To load a bobbin winder, the user draws back a small sprung plunger with two fingers, and this knob is what they hold. The plunger's M3 thread stands 3.5 mm out of a 3.2 mm hole in a round steel lug 8 mm across; the spring pulls the knob against the lug's face with about 1 N and resists with 3.5 N when it is drawn out 4.5 mm. There is free space beyond the lug. The winder belongs to a sewing machine kept indoors, of which 1,000 are built each year.

Fingers need an edge to pull on, so the knob has a narrow neck and a wider head. The neck is 5 mm across and 1.5 mm long; from there it widens to 7.4 mm, and fingertips hook behind that slope. The head stays just inside the lug's 8 mm outline, and its outer end is rounded by 3 mm.

The neck's end face is also the stop. At 5 mm it overlaps the 3.2 mm hole by 0.9 mm all round, plenty for 1 N. The M3 thread is 4.2 mm deep, so the plunger's 3.5 mm goes in fully before it can bottom, and the 8 mm length leaves the outer end closed.

It is turned and tapped in one clamping from free-cutting steel, then nickel plated against damp fingers.

The model, in CadQuery:

```python
"""Plunger knob."""

import cadquery as cq

PITCH = 0.5

knob = (
    cq.Workplane("XZ")
    .moveTo(0, 0)
    .lineTo(5 / 2, 0)
    .lineTo(5 / 2, 1.5)
    .lineTo(7.4 / 2, 3.2)
    .lineTo(7.4 / 2, 8 - 3)
    .tangentArcPoint((7.4 / 2 - 3, 8), relative=False)
    .lineTo(0, 8)
    .close()
    .revolve(360, (0, 0), (0, 1))
)

# round the corner between the cone and the grip
knob = knob.edges("%CIRCLE").edges(cq.selectors.NearestToPointSelector((0, 0, 3.2))).fillet(1.5)

# blind tapped hole, with its core drilled two pitches deeper
knob = knob.faces("<Z").workplane(origin=(0, 0, 0)).hole(3, 4.2)
knob = knob.faces("<Z").workplane(origin=(0, 0, 0)).hole(3 - PITCH, 4.2 + 2 * PITCH)

result = knob
```
